A floor-standing switchboard section of up to 500 kg rests on two of these pieces, one under each 609.6 mm deep side, in a dry plant room. Measured from the outer side face, the middle of the depth and the floor, two corner posts and a side rail stand on it at 38.1 mm, each post bringing down 1.2 kN; the rail's M10 bolts are 22 mm in and 127 mm either side of the middle, and M6 screws from two cross rails come down 55.2 mm in and 260.8 mm either side. Two 6 mm anchor plates, 152.4 mm long, are welded on at floor level, 38.1 mm in and centred 140 mm either side of the middle; the front and rear floor channels begin 64.2 mm in, no opening may be wider than 12 mm, and 2000 pieces are needed a year.

The piece has to pass the posts' load to the floor, give two rows of fixings and close its own ends. An open channel in 3 mm S235 does this: a 38.1 mm web in the outer face, a 63.5 mm top and a 38.1 mm foot. The web carries the posts' load down to the floor.

The top is wide enough for the M6 row at 55.2 mm and stops 0.7 mm short of the front and rear channels. It folds down 34.1 mm over both ends, which leaves a 4 mm gap at the floor. These flaps start 6 mm in from the outer face, the outside radius of the bends, so that the folds don't run into each other.

The blank is laser-cut and bent. The M6 holes are tapped, so these screws need no nuts underneath; the M10 holes are 11 mm. Powder coating follows the welding of the anchor plates, so the welds are covered too.

The model, in FreeCAD:

```python
"""Side base. Channel under each side; its top folds down over both ends."""

import math

import FreeCAD as App
import Part
from FreeCAD import Vector

PITCH = 38.1
WIDTH = 24 * PITCH
DEPTH = 16 * PITCH
BASE_H, BASE_W, BASE_T = PITCH, 63.5, 3
SIDE_X = WIDTH / 2
MID_Y = DEPTH / 2
SCREW_D = 6
M10_CLEAR = 11
RAIL_FOOT_Y = 44
BASE_SCREW_XS = (-402, -152.4, 152.4, 402)
SIDE_RAIL_X = SIDE_X - 22  # the line of its holes
SIDE_BOLT_Y = 127
BASE_FOOT = PITCH


def outline(*corners):
    """A face from square corners, each a point and its radius; the last is sharp."""
    edges = []
    last = corners[-1][0]
    for i, (point, r) in enumerate(corners):
        if r:
            before = (corners[i - 1][0] - point).normalize()
            after = (corners[i + 1][0] - point).normalize()
            start, end = point + before * r, point + after * r
            middle = point + (before + after) * (r * (1 - 1 / math.sqrt(2)))
            edges.append(Part.LineSegment(last, start).toShape())
            edges.append(Part.Arc(start, middle, end).toShape())
            last = end
        else:
            edges.append(Part.LineSegment(last, point).toShape())
            last = point
    return Part.Face(Part.Wire(edges))


def folded(a, b, c, d, t):
    """The section of sheet t thick whose outer face follows a line with square bends at b and c, and inside radius t."""
    leg = (a - b).normalize() * t
    back = (c - b).normalize() * t
    return outline(
        (a, 0), (b, 2 * t), (c, 2 * t), (d, 0),
        (d - back, 0), (c + leg - back, t), (b + leg + back, t), (a + back, 0),
    )


def holes(points, d, depth, z):
    """Upright holes, to that depth on both sides of z."""
    return [Part.makeCylinder(d / 2, 2 * depth, Vector(x, y, z - depth)) for x, y in points]


def grid(xs, ys):
    return [(x, y) for x in xs for y in ys]


def both(size, about=0):
    return about - size, about + size


y = MID_Y - 2 * BASE_T
section = folded(
    Vector(BASE_W, -y, BASE_H), Vector(0, -y, BASE_H), Vector(0, -y, 0), Vector(BASE_FOOT, -y, 0), BASE_T
)
base = section.extrude(Vector(0, 2 * y, 0))

# A channel, its back on top and its legs hanging
x = 2 * BASE_T
channel = folded(
    Vector(x, MID_Y, 4), Vector(x, MID_Y, BASE_H), Vector(x, -MID_Y, BASE_H), Vector(x, -MID_Y, 4), BASE_T
)
part = base.fuse(channel.extrude(Vector(BASE_W - 2 * BASE_T, 0, 0))).removeSplitter()

cutters = holes(grid([SIDE_X - SIDE_RAIL_X], both(SIDE_BOLT_Y)), M10_CLEAR, BASE_T, BASE_H)
cutters += holes(grid([SIDE_X - BASE_SCREW_XS[-1]], both(MID_Y - RAIL_FOOT_Y)), SCREW_D, BASE_T, BASE_H)

result = part.cut(cutters)
Part.show(result)
```
